- Seals the moving piston of an air spring under a floating laboratory platform. Sliding friction would pass on small vibrations, so nothing may rub.
- Datum: the body's top face and the piston axis. The piston is 44 mm across with a 1.5 mm edge radius; the ring round it is 56 mm inside with a 1 mm edge radius.
- Piston clamp: a face 1.9 mm below the datum, with a groove at 19.25 mm radius, 2.5 wide and 2 deep, opening downward. A plate closes to 1.1 mm from that face, round a 36 mm boss.
- Body clamp: a groove at 31 mm radius, 2.5 wide and 2.2 deep, opening upward. The ring closes to 1.1 mm above the datum, out to 32.25 mm radius.
- The piston rises 6 mm and sways 3 mm each way.
- Air at up to 0.7 MPa from below. A formed polyester weave, 0.25 mm thick and good for 20 N/mm, lines the dry upper side.
- Dry air or nitrogen, 5 to 40 °C.
- 1,200 a year.

Sealing without rubbing calls for a fold that rolls between piston and ring. I compression mould NBR onto the weave. At 45 Shore A it bends easily; the weave takes the pull.

- **Fold:** a half circle of 3 mm radius fills the 6 mm gap, open towards the air. It carries 0.7 x 3 = 2.1 N/mm. With the piston swayed 3 mm the wide side carries 0.7 x 4.5 = 3.2 N/mm, against the weave's 20.
- **Inner leg:** 3.4 mm of it lies straight against the piston at rest. A 6 mm rise rolls the fold along by 3 mm, so 0.4 mm is left at the top with the piston centred. Swayed 3 mm as well, it has none left on the wide side: a half circle of 4.5 mm radius takes π x 1.5 = 4.7 mm more length, and the inner and outer legs have only 3.4 + 0.9 = 4.3 mm between them. There the fold lifts off the piston's side and about 20° of its rounded edge. Its radius grows to 4.7 mm and its pull to 0.7 x 4.7 = 3.3 N/mm, which the weave still carries easily.
- **Wall:** 1.1 mm throughout, weave included, so it fills both clamps.
- **Beads:** the inner one stands up 2.6 mm and is squeezed from 3.7 to 3.1 mm in all; the outer hangs 2.7 mm and goes from 3.8 to 3.3 mm. Both are 1.6 mm wide in 2.5 mm grooves, because squeezed rubber needs somewhere to go.

Neither bead has an undercut, so the part lifts straight out of the mould.

The model, in build123d:

```python
"""Diaphragm. 45 Shore A, so that it rolls easily, moulded onto the ply. A bead at each edge is squeezed in its groove."""

from build123d import *

CUP_R = 28
RUBBER = 1.1
PLY = 0.25
RIM_BEAD_R = 31
RIM_BEAD = (1.6, 2.7)
RIM_TURN = 1.5
PISTON_BEAD_R = 19.25
PISTON_BEAD = (1.6, 2.6)
PISTON_R = 22
PISTON_SINK = 3
PISTON_EDGE = 1.5
FOLD_Z = 3
RING_EDGE = 1
RIM_R = RIM_BEAD_R + RIM_BEAD[0] / 2


def fold(start, t):
    """Section of a layer of the diaphragm, from its dry face to the depth t."""
    web = RUBBER - PISTON_SINK
    with BuildSketch() as s:
        with BuildLine():
            for k in (0, t):
                inner, outer, flange, rim = PISTON_R + k, CUP_R - k, RUBBER - k, RIM_R - k
                FilletPolyline((start, web - k), (inner, web - k), (inner, FOLD_Z), radius=PISTON_EDGE + k)
                TangentArc((inner, FOLD_Z), (outer, FOLD_Z), tangent=(0, 1))
                seat = FilletPolyline((outer, FOLD_Z), (outer, flange), (CUP_R + 2, flange), radius=RING_EDGE + k)
                FilletPolyline(seat @ 1, (rim, flange), (rim, web - PLY), radius=RIM_TURN - k)
            Line((start, web), (start, web - t))
            Line((RIM_R, web - PLY), (RIM_R - t, web - PLY))
        make_face()
    return s.sketch


with BuildPart() as p:
    with BuildSketch(Plane.XZ):
        add(fold(PISTON_BEAD_R - PISTON_BEAD[0] / 2, RUBBER))
        with Locations((PISTON_BEAD_R, RUBBER - PISTON_SINK)):
            Rectangle(*PISTON_BEAD, align=(Align.CENTER, Align.MIN))
        w, h = RIM_BEAD
        Polygon((RIM_R - w, 0), (RIM_R - w, -h), (RIM_R, -h), (RIM_R, RUBBER - RIM_TURN), (RIM_BEAD_R, 0), align=None)
        add(fold(PISTON_BEAD_R, PLY), mode=Mode.SUBTRACT)
    revolve()

result = p.part
```
